This box is the body of a pan-tilt camera head; 60 a year. The datum is the pan axis at the box's underside, x fore and aft, z up.

- Neck below: pilot 42 mm, four M5 screws from below on a 72 mm circle at 45°.
- Tilt shaft along y at z = 74, in two 20 × 32 × 7 bearings whose outer faces are 144 mm apart.
- Two worm drives, each on two M4 screws from outside that must allow ±0.4 mm to set the mesh: on the floor at (33, ±8), on the −y wall at x = −33, z = 66 and 82.
- Two angle sensors, each on two flush M3 screws: floor (−26, ±6); −y wall x = 26, z = 68 and 80.
- Clear room inside at least 120 mm wide and 95 mm high, open at front and rear for fitting, with flat faces there for sealed covers.

The shaft carries 3 kg and 5 N·m. Dripping water.

Since the box must open at front and rear, its section is constant from one opening to the other. I extrude it along x in 6063 and cut it to 100 mm; the walls then have no joint that could leak. A year takes 6 m of profile.

The section is 144 × 118 mm. Sides and floor are 9 mm thick: 7 mm for a tilt bearing and 2 mm for the shoulder behind it. The same 9 mm gives the neck's M5 screws enough thread. The roof carries nothing and is 5 mm, with a small rib in the middle where a cover screw needs metal.

Both bearing seats are bored at 31.98 mm from outside. Their centres lie 137 mm apart, which holds the shaft well against uneven pods.

The drives' screws pass through 4.8 mm holes under sunk seats, so each drive can slide by ±0.4 mm. The sensors' screws are countersunk. Each end face has eight M3 threads, 7 mm deep, to press a cover evenly on its seal.

The part in build123d (millimetres):

```python
"""Head housing."""

from math import cos, radians, sin
from build123d import *

SIDES = (-1, 1)
CLEAR = {2.5: 2.9, 3: 3.4, 4: 4.5, 5: 5.5, 6: 6.6, 8: 9}  # ISO 273 clearance holes
PITCH = {2: 0.4, 2.5: 0.45, 3: 0.5, 4: 0.7, 5: 0.8, 6: 1, 8: 1.25}  # ISO 261 coarse threads


def polar(r, angle):
    return r * cos(radians(angle)), r * sin(radians(angle))


def circle_of(r, count, first=0):
    return [polar(r, first + k * 360 / count) for k in range(count)]


BEARINGS = {"626": (6, 19, 6), "6001": (12, 28, 8), "6004": (20, 42, 12), "6804": (20, 32, 7), "6805": (25, 37, 7), "6807": (35, 47, 7), "6809": (45, 58, 7)}
PRESS = 0.02
SEAT_LEAD_IN = 0.5
NECK_BOLTS = circle_of(36, 4, 45)
NECK_PILOT = 42
BOX_Z, BOX_H, BOX_W, BOX_L, BOX_WALL, BOX_ROOF = 1412, 118, 144, 100, 9, 5
TILT_Z = 1486
COVER_SCREWS = [(s * (BOX_W - BOX_WALL) / 2, z) for s in SIDES for z in (9, BOX_H / 2, BOX_H - 9)] + [(0, BOX_WALL / 2), (0, BOX_H - BOX_WALL / 2)]
MESH_SET, CARRIER_SINK = 0.8, (10.5, 2.6)  # the carrier slides so far under its screws, to close the mesh
MOTOR_X = 31
CARRIER_SCREWS, READER_SCREWS = [(MOTOR_X + 2, -8), (MOTOR_X + 2, 8)], [(-26, -6), (-26, 6)]


def sink(d, depth):
    """A flat-bottomed hole at the current locations."""
    Cylinder(d / 2, depth, align=(Align.CENTER, Align.CENTER, Align.MAX), mode=Mode.SUBTRACT)


def tapped(size, depth):
    """A blind tapped hole at the current locations, drilled three pitches deeper than its thread."""
    sink(size, depth)
    sink(size - PITCH[size], depth + 3 * PITCH[size])


def countersunk(size, depth):
    """A clearance hole for an ISO 10642 screw at the current locations."""
    sink(CLEAR[size], depth)
    Cone(size / 2, 1.12 * size, 0.62 * size, align=(Align.CENTER, Align.CENTER, Align.MAX), mode=Mode.SUBTRACT)


def facing(point, way, x_dir=None):
    """A place whose z points the given way."""
    return Location(Plane(point, x_dir=x_dir, z_dir=way))


def lead_in(d):
    """The chamfer at the mouth of a bearing's seat, at the current locations."""
    Cone(d / 2, d / 2 + SEAT_LEAD_IN, SEAT_LEAD_IN, align=(Align.CENTER, Align.CENTER, Align.MAX), mode=Mode.SUBTRACT)


def box_outline(inset=0):
    with BuildSketch() as outline:
        with Locations((0, BOX_H / 2)):
            RectangleRounded(BOX_W - 2 * inset, BOX_H - 2 * inset, 6 - inset)
    return outline.sketch


def box_section():
    with BuildSketch() as section:
        add(box_outline())
        with Locations((0, (BOX_H + BOX_WALL - BOX_ROOF) / 2)):
            RectangleRounded(BOX_W - 2 * BOX_WALL, BOX_H - BOX_WALL - BOX_ROOF, 3, mode=Mode.SUBTRACT)
        with Locations((0, BOX_H - BOX_ROOF)):  # rib for the covers' top screws
            RectangleRounded(BOX_WALL, 2 * (BOX_WALL - BOX_ROOF), 3)
    return section.sketch


def drive_places():
    """The pan and the tilt drive, from the middle of the housing's underside."""
    return Pos(0, 0, BOX_WALL), facing((0, BOX_WALL - BOX_W / 2, TILT_Z - BOX_Z), (0, 1, 0), (-1, 0, 0))


def cover_screws(s, out=0):
    return [facing((s * (BOX_L / 2 + out), y, z), (s, 0, 0)) for y, z in COVER_SCREWS]


def from_outside(points):
    return [facing((x, y, -BOX_WALL), (0, 0, -1)) for x, y in points]


seat, width = BEARINGS["6804"][1:]
with BuildPart() as housing:
    extrude(Plane.YZ * box_section(), amount=BOX_L / 2, both=True)
    with Locations((0, 0, BOX_WALL)):
        sink(NECK_PILOT, BOX_WALL)
        with Locations(*NECK_BOLTS):
            sink(5, BOX_WALL)
    with Locations(*[facing((0, s * BOX_W / 2, TILT_Z - BOX_Z), (0, s, 0)) for s in SIDES]):
        sink(seat - PRESS, width)
        sink(seat - 3.6, BOX_WALL)
        lead_in(seat - PRESS)
    with Locations(*[drive * at for drive in drive_places() for at in from_outside(CARRIER_SCREWS)]):
        sink(4 + MESH_SET, BOX_WALL)
        sink(*CARRIER_SINK)
    with Locations(*[drive * at for drive in drive_places() for at in from_outside(READER_SCREWS)]):
        countersunk(3, BOX_WALL)
    with Locations(*cover_screws(-1), *cover_screws(1)):
        tapped(3, 7)

result = housing.part
```
